Two of these plates enclose the gears of a toy's leg module and carry its legs. A child closes and parts them. Four per toy, 800,000 a year, no slides in the mould. Datum: the central shaft and the module's mid-plane.

Gears 5.6 mm wide turn at x = ±18 on 16.8 mm drums that reach 5.8 mm out, as does a 5.3 mm hub at the centre. At (±16, 15.5) hang rockers, 2.4 mm thick, from 6 mm out. Their 3.5 mm holes have notches along the rocker, 1.7 mm wide, to 2.8 mm radius. They swing 19 to 70° above outward level.

At (±34, -10.5) sit 4 mm pegs, in bosses that end 9.5 mm out. They step down 2.3 mm below that face to 3.1 mm split tips, which catch 7.5 mm below it. They take 29 N. At (±7.8, 13.5) the body's 4 mm arms enter. Their split tips catch 9.1 mm past the shoulders, which stand 7.3 mm bodyward of mid-plane on one arm and 1.8 mm on the other.

One shape should serve all four places, so I put spigots at one end and sockets at the other. Two plates turned face to face then fit each other. The spigots are 0.03 mm tight. The lower posts stop 1 mm short of each other, and a fingernail parts the plates there.

The arms need the same thinking. The narrow bore for their tips runs from -1.8 to 7.3 mm, exactly 9.1 mm, and works from either end. One arm snaps into the near plate, and the other passes through it and snaps into the far one.

The plate is clear ABS, 2.5 mm thick at the rim and round the bearings, with a 1.6 mm web between. Openings of 17 and 5.5 mm give drums and hub 0.2 mm of play.

Pins with two lugs hold the rockers. The lugs point at 110°, at least 40° from the notches in any stride. Small windows beneath them let blades of the mould form their undersides without slides.

The model, in build123d:

```python
"""Side plate."""

import functools
import math
from build123d import *

PLAY = 0.2  # running play of moulded pivots
SLIP = 0.1  # play of seats that do not run
GRIP = 0.03  # interference of the plates' spigots
LEAD_IN = 0.3
DRAFT = 0.7
LINK_DRAFT, BORE_DRAFT = 1.5, 0.55
SHUT_OFF = 3  # taper of the faces where steel shuts on steel
CRANK_X = 18
UPPER_PIVOT = (16, 15.5)
LOWER_PIVOT = (34, -10.5)
PLATE_IN = 3
PLATE_WEB = 4.6
PLATE_OUT = 5.5
SEAT_1 = 5.8  # the rockers run on this face
SEAT_2 = 9.5  # the pegs' bosses end at this face
SOCKET_OUT = 10.3
LINK_T = 2.4
PIVOT_HOLE = 3.5
LUG_R, LUG_W, LUG_T = 2.6, 1.4, 1.4
SHOULDER_D = 7.6
UPPER_LUG_ANGLE = 110
PEG_D, PEG_SPIGOT_L, PEG_CATCH = 4, 2.3, 7.5
SNAP_D = 3.1
PLATE_FOOT, PLATE_FLANK_AT, PLATE_FLANK_R, PLATE_DIP, PLATE_DIP_R = -15.3, (14.5, -24), 55, 18, 40
PLATE_CORNER_R, PLATE_RIM, PLATE_PAD_R = 4.8, 1.5, 4.2
DRUM_HOLE, HUB_HOLE = 17, 5.5
HUB_RING_R, HUB_RIB_W, RIB_BLEND = 5, 4, 1.5
ARM_X, ARM_Z = 7.8, 13.5
BOSS_D, ARM_POST_D, PIVOT_POST_D = 6.4, 7.2, 8
PRY_GAP = 1  # between the lower posts, where a nail parts the plates
POST_WALL, POST_SPIGOT_L, ARM_SEAT = 1, 1.8, 7.3
NOTCH, NOTCH_D, NOTCH_W, NOTCH_RING_R = (8.3, -13), 3, 2.2, 4
PLATE_LUG_Z = SEAT_1 + LINK_T + 2 * PLAY
SPIGOT_HOLE = PEG_D + SLIP
SNAP_HOLE = SNAP_D + SLIP
PEG_SHOULDER = (PEG_D - SNAP_D) / 2


def slope(degrees):
    return math.tan(math.radians(degrees))


def turned(*points):
    """A solid of revolution about Z through (radius, z) points."""
    with BuildPart() as solid:
        with BuildSketch(Plane.XZ):
            with BuildLine():
                Polyline(*points, close=True)
            make_face()
        revolve(axis=Axis.Z)
    return solid.part


def boss(d, root, tip):
    """A drafted round boss along Z, d across at its root."""
    return turned((0, root), (d / 2, root), (d / 2 - abs(tip - root) * slope(DRAFT), tip), (0, tip))


def pin(d, root, tip):
    """A straight pin along Z with a lead-in at its tip."""
    lead = math.copysign(LEAD_IN, tip - root)
    return turned((0, root), (d / 2, root), (d / 2, tip - lead), (d / 2 - LEAD_IN, tip), (0, tip))


def socket(d, mouth, floor):
    """A straight hole along Z with a lead-in at its mouth."""
    lead = math.copysign(LEAD_IN, floor - mouth)
    return turned((0, mouth), (d / 2 + LEAD_IN, mouth), (d / 2, mouth + lead), (d / 2, floor), (0, floor))


def wedge(root, tip):
    """A block between two level rectangles, each (x0, x1, y0, y1, z)."""
    with BuildPart() as solid:
        for x0, x1, y0, y1, z in (root, tip):
            with BuildSketch(Plane.XY.offset(z)):
                with Locations(((x0 + x1) / 2, (y0 + y1) / 2)):
                    Rectangle(abs(x1 - x0), abs(y1 - y0))
        loft(ruled=True)
    return solid.part


def bore(d, narrow, wide):
    """A drafted hole along Z, d across at z = narrow."""
    return turned((0, narrow), (d / 2, narrow), (d / 2 + abs(wide - narrow) * slope(BORE_DRAFT), wide), (0, wide))


def peg_hole(mouth, throat, end):
    """The seat of a peg's spigot and shoulder, the waist that its barbs catch behind, and room for them out to z = end.
    The mould's two pins meet at z = throat."""
    step, waist, catch = (mouth + math.copysign(depth, end - mouth) for depth in (PEG_SPIGOT_L - SLIP / 2, PEG_SPIGOT_L + PEG_SHOULDER, PEG_CATCH))
    seat = turned((0, step), (SPIGOT_HOLE / 2, step), (SNAP_D / 2, waist), (0, waist))
    return [bore(SPIGOT_HOLE, step, mouth), seat, bore(SNAP_HOLE, throat, step), bore(SNAP_HOLE, throat, catch), bore(SPIGOT_HOLE, catch, end)]


def bayonet(root, lugs):
    """A pivot pin with two lugs along X, whose undersides lie at z = lugs."""
    with BuildPart() as solid:
        add(boss(PIVOT_HOLE - PLAY + 0.04, root, lugs + LUG_T))
        with BuildSketch(Plane.XY.offset(lugs)):
            Circle(LUG_R)
            Rectangle(2 * LUG_R, LUG_W, mode=Mode.INTERSECT)
        extrude(amount=LUG_T)
    return solid.part


def lug_windows(back, lugs):
    """The two windows through which the mould reaches the undersides of the lugs"""
    flat, side, grow = PIVOT_HOLE / 2 - 0.25, LUG_W / 2 + 0.05, (lugs - back) * slope(SHUT_OFF)
    root = flat - (lugs - back) * slope(DRAFT)
    return [wedge((s * root, s * (LUG_R + 0.05 + grow), -side - grow, side + grow, back), (s * flat, s * (LUG_R + 0.05), -side, side, lugs)) for s in (1, -1)]


def both_ends(point):
    return [(side * point[0], point[1]) for side in (1, -1)]


def plate_outline(inset):
    """A straight foot, two arched flanks and a hollow top."""
    with BuildSketch() as outline:
        with Locations((0, PLATE_FOOT + inset)):
            Rectangle(2 * PLATE_FLANK_R, PLATE_FLANK_R, align=(Align.CENTER, Align.MIN))
        for centre in both_ends(PLATE_FLANK_AT):
            with Locations(centre):
                Circle(PLATE_FLANK_R - inset, mode=Mode.INTERSECT)
        with Locations((0, PLATE_DIP + PLATE_DIP_R)):
            Circle(PLATE_DIP_R + inset, mode=Mode.SUBTRACT)
        fillet(outline.vertices(), PLATE_CORNER_R - inset)
    return outline.sketch


def plate_lug_places():
    return [Location((x, z, 0), math.copysign(UPPER_LUG_ANGLE, x)) for x, z in both_ends(UPPER_PIVOT)]


@functools.cache
def make_side_plate():
    """Z points out of the module. Spigots at +X and sockets at -X let two plates face each other."""
    arms, pivots, cranks = both_ends((ARM_X, ARM_Z)), both_ends(LOWER_PIVOT), both_ends((CRANK_X, 0))
    with BuildPart() as plate:
        loft([Pos(0, 0, z) * plate_outline((z - PLATE_IN) * slope(LINK_DRAFT)) for z in (PLATE_IN, PLATE_OUT)], ruled=True)
        # Sunk field inside the rim, the bearing rings, the rib that ties them and the notch rims
        with BuildSketch(Plane.XY.offset(PLATE_WEB)) as field:
            add(plate_outline(PLATE_RIM))
            for places, r in ((cranks, DRUM_HOLE / 2 + PLATE_RIM), ([(0, 0)], HUB_RING_R), (both_ends(NOTCH), NOTCH_RING_R)):
                with Locations(*places):
                    Circle(r, mode=Mode.SUBTRACT)
            Rectangle(2 * CRANK_X, HUB_RIB_W, mode=Mode.SUBTRACT)
            fillet([v for v in field.vertices() if abs(abs(v.Y) - HUB_RIB_W / 2) < 0.01 and abs(v.X) < CRANK_X], RIB_BLEND)
            with Locations(*pivots, *both_ends(UPPER_PIVOT)):
                Circle(PLATE_PAD_R, mode=Mode.SUBTRACT)
        extrude(amount=PLATE_OUT, mode=Mode.SUBTRACT)
        with BuildSketch(Plane.XY.offset(PLATE_IN)):
            with Locations(*cranks):
                Circle(DRUM_HOLE / 2)
            Circle(HUB_HOLE / 2)
            with Locations(*both_ends(NOTCH)):
                Circle(NOTCH_D / 2)
                Rectangle(NOTCH_W, NOTCH_D, align=(Align.CENTER, Align.MAX))
        extrude(amount=PLATE_OUT, mode=Mode.SUBTRACT)
        # Sockets for the cross arms, bosses for the lower pegs, posts between the plates
        with Locations(*arms):
            add(boss(BOSS_D, PLATE_WEB, SOCKET_OUT))
        with Locations(*pivots):
            add(boss(BOSS_D, PLATE_WEB, SEAT_2))
        # The upper posts stop on each other, the lower spigots on the floors of their sockets; a thumb closes each with 15 to 30 N
        for places, post, gap, room in ((arms, ARM_POST_D, 0, PLAY), (pivots, PIVOT_POST_D, PRY_GAP, 0)):
            with Locations(places[0]):
                add(boss(post, PLATE_IN, gap))
                add(pin(post - 2 * POST_WALL + GRIP, gap, -POST_SPIGOT_L))
            with Locations(places[1]):
                add(boss(post, PLATE_IN, 0))
                add(socket(post - 2 * POST_WALL, 0, POST_SPIGOT_L + room), mode=Mode.SUBTRACT)
        # One cross arm snaps into the waist at +X; the other passes through to the mate's
        with Locations(arms[0]):
            add(bore(SPIGOT_HOLE, ARM_SEAT, SOCKET_OUT), mode=Mode.SUBTRACT)
            add([bore(SNAP_HOLE, PLATE_IN, end) for end in (ARM_SEAT, -POST_SPIGOT_L)], mode=Mode.SUBTRACT)
        with Locations(arms[1]):
            add([bore(SPIGOT_HOLE, PLATE_IN, end) for end in (SOCKET_OUT, 0)], mode=Mode.SUBTRACT)
        with Locations(*pivots):
            add(peg_hole(SEAT_2, PLATE_IN, -POST_SPIGOT_L), mode=Mode.SUBTRACT)
        # Pins for the upper rockers
        with Locations(*plate_lug_places()):
            add(boss(SHOULDER_D, PLATE_WEB, SEAT_1))
            add(bayonet(SEAT_1, PLATE_LUG_Z))
            add(lug_windows(PLATE_IN, PLATE_LUG_Z), mode=Mode.SUBTRACT)
    return plate.part


result = make_side_plate()
```
